Three of these levers in each toy hand turn a link's pull into a push on a cylinder's rod, so 300,000 are needed a year. Datum: shaft axis, lever upright; x toward the wrist, y up; mm.

- Shaft: 4 thick, flatted to 3.3, between lugs 14.6 apart that reach 5 below the axis. The flats line up with the lever's length when it leans 45° forward. The wearer's hand lies just under the lugs and must not be touched.
- Link: a 4 mm pin, flatted to 3.6, at (−2.9, 20.8), between cheeks 6.6 apart. With the lever 20° back, its flats lie along the line from the shaft to this pin. It pulls forward with up to 90 N.
- Rod: a 4 mm pin, flatted to 3.0, at (0, 42), between cheeks 6.6 apart; it resists with 45 N. The flats line up with the lever's length only when the rod is swung off its working line, by 70° with the lever 20° back and by about 35° with it 16° forward.

In use the lever swings from 20° back to 16° forward. A child fits it without tools.

All three pins are flatted, so open C hooks can replace closed eyes and separate axles. The hooks for the shaft and the rod have mouths 3.4 mm wide. The lever slips over the shaft at 45° of forward lean, 29° beyond the working swing, and over the rod's pin when the rod is swung aside. The link's pin has to open its hook by 0.05 mm and snaps in.

The link's hook has a wider mouth, of 3.55 mm, because at 3.4 mm its snap would be too stiff for a child. The spine backs one jaw of the hook, so only the front one gives, and it is short. Even if it were only 3.4 × 6 mm thick, to spread it by 0.2 mm would take some 90 N, and with the lead-in's slope and friction a push of about 150 N. The wider mouth leaves 0.05 mm to spring, at just under 50 N with the jaw as thick as its strength demands (below), and the pin still turns its full 4 mm across the mouth as the lever swings.

The lever is 6 mm thick, to suit the 6.6 mm forks. It is moulded in ABS and cored from both sides to a 1.8 mm web with 1.4 mm rims and diagonal ribs. Its spine runs on the wrist side, behind the link's hook. Just above that hook the rod's 45 N acts on 19 mm, and the rims carry it at about 18 MPa. The link's hook is the weaker spot, since the 90 N bend its front jaw. If this were 3.4 mm thick, they would act on 3.8 mm. A straight bar would carry that at 30 MPa, but in so tight a bend the inner face would bear 1.4 times as much, 43 MPa, and the pull itself would add 4. ABS yields at about 40 MPa, so that hook would be too weak for the full pull. The front jaw is therefore thickened on the outside to 4.4 mm at its root, where it bends most, which brings the inner face down to about 35 MPa.

The hub is 14 mm wide, which steadies the lever between the lugs. It is centred 3 mm above the shaft, so it reaches only 4 mm below the axis. The lugs reach 5 mm and keep it off the hand.

The model, in CadQuery:

```python
"""Rocker."""

import math
import cadquery as cq

DRAFT = 1.0  # on every deep wall
PLAY = 0.25  # a moulded pin in its eye
GAP = 0.3  # between faces that pass each other
PIN = 4.0
BARB = 0.3  # each lip of a C hook
LINK_BARB = 0.225  # each lip of the link's hook, which its flatted pin opens by 0.05 only
LINK_JAW = 1.0  # the front jaw of the link's hook is this much thicker at its root
HOOK, LINK_HOOK = 8.6, 11  # outside; the long link pulls twice as hard as a rod
LANE = 21  # from one finger's drive to the next
LUG = 6.4
LEVER = 6.0  # thickness
CRANK, CRANK_LEAN = 21, 12
ROCKER, ROCKER_LEAN, ROCKER_HUB, HUB_RISE, ROCKER_EYE = 42, 20, 14, 3, (7.2, 26)


def polar(radius, angle, origin=(0, 0)):
    return origin[0] + radius * math.cos(math.radians(angle)), origin[1] + radius * math.sin(math.radians(angle))


def heading(a, b):
    return math.degrees(math.atan2(b[1] - a[1], b[0] - a[0]))


def disc(centre, d, thickness=LEVER):
    return cq.Workplane("XY", origin=(*centre, -thickness / 2)).circle(d / 2).extrude(thickness)


def bar(a, b, width):
    """A slot-shaped bar from a to b."""
    return (
        cq.Workplane("XY", origin=((a[0] + b[0]) / 2, (a[1] + b[1]) / 2, -LEVER / 2))
        .slot2D(math.dist(a, b) + width, width, heading(a, b))
        .extrude(LEVER)
    )


def hook_mouth(centre, way, thickness=12, reach=7, barb=BARB):
    """A C hook's eye, its lips and its lead-in, open toward way."""
    lip = PIN / 2 - barb
    land = math.sqrt((PIN + PLAY) ** 2 / 4 - lip * lip) + 0.5
    upper = [(0, lip), (land, lip), (land + 1.6, lip + 0.8), (reach, lip + 0.9)]
    gate = (
        cq.Workplane("XY", origin=(0, 0, -thickness / 2))
        .polyline(upper + [(x, -y) for x, y in upper[::-1]])
        .close()
        .extrude(thickness)
    )
    return (
        disc((0, 0), PIN + PLAY, thickness)
        .union(gate)
        .rotate((0, 0, 0), (0, 0, 1), way)
        .translate((*centre, 0))
    )


def truss(body, hubs, ribs, rim, web):
    """The bays that are left between a lever's rim, its hubs and its diagonal ribs, from the web up."""
    bays = (
        cq.Workplane("XY", origin=(0, 0, web))
        .polyline(body)
        .close()
        .offset2D(-rim, "intersection")
        .extrude(LEVER / 2 - web)
    )
    for at, d in hubs:
        bays = bays.cut(disc(at, d, 2 * LEVER))
    for a, b in zip(ribs, ribs[1:]):
        bays = bays.cut(bar(a, b, rim))

    def is_wide(bay):
        top = bay.faces(">Z")
        return top.Area() > 0.5 * top.outerWire().Length()

    return bays.solids().filter(is_wide)


def make_rocker():
    """Drawn upright, with its spine toward the wrist. The hub stands above the shaft, so that the frame's lugs keep it off the wearer's hand."""
    link, half = polar(CRANK, 90 - CRANK_LEAN + ROCKER_LEAN), (LANE - LUG) / 2 - GAP
    top = (0, ROCKER)
    slope = math.tan(math.radians(DRAFT))

    # the lever with its two C hooks, cored on both sides to a truss
    body = [(-3, 6), (-1.6, 12), (-5, 16), (-0.6, 23), (1, 30), (-3.6, 40), (4, 43), (7.4, 38), (7.4, 14), (6.6, HUB_RISE)]
    web = 0.9
    bays = truss(
        body,
        [(link, LINK_HOOK + 1), (top, HOOK + 1)],
        [(7, 10), (-1, 14), (7, 20), (1.4, 27), (7, 33)],
        1.4,
        web,
    )
    rocker = (
        cq.Workplane("XY", origin=(0, 0, -LEVER / 2))
        .polyline(body)
        .close()
        .extrude(LEVER)
        .union(disc(polar(LINK_JAW, 248, link), LINK_HOOK))  # thickens the front jaw toward its root
        .union(disc(link, LINK_HOOK))
        .union(disc(top, HOOK))
        .cut(bays)
        .cut(bays.translate((0, 0, -LEVER / 2 - web)))
        .cut(hook_mouth(link, 98, barb=LINK_BARB))
        .cut(hook_mouth(top, 90))
    )

    # the eye
    rocker = rocker.union(disc(ROCKER_EYE, 4.6)).cut(disc(ROCKER_EYE, 2, 8))

    # the hub, drafted both ways from the mould's parting
    radius = ROCKER_HUB / 2
    hub = (
        cq.Workplane("XZ", origin=(0, HUB_RISE, 0))
        .polyline([(0, -half), (radius - half * slope, -half), (radius, 0), (radius - half * slope, half), (0, half)])
        .close()
        .revolve(360, (0, 0, 0), (0, 1, 0))
    )
    rocker = rocker.union(hub)

    # the hub's pockets and its hook, open downward
    mouth, floor, bore = half + 0.1, 1.9, (ROCKER_HUB - 3.2) / 2
    well = (
        cq.Workplane("XZ", origin=(0, HUB_RISE, 0))
        .polyline([(0, floor), (bore - (mouth - floor) * slope, floor), (bore, mouth), (0, mouth)])
        .close()
        .revolve(360, (0, 0, 0), (0, 1, 0))
    )
    gate = (
        cq.Workplane("XY", origin=(0, 0, -mouth))
        .polyline([(-2.6, 0), (-2.9, -8), (2.9, -8), (2.6, 0)])
        .close()
        .extrude(mouth - 1.85, taper=DRAFT)
    )
    for pocket in (well, gate):
        rocker = rocker.cut(pocket).cut(pocket.mirror("XY"))
    return rocker.cut(hook_mouth((0, 0), -90, thickness=4))


result = make_rocker()
```
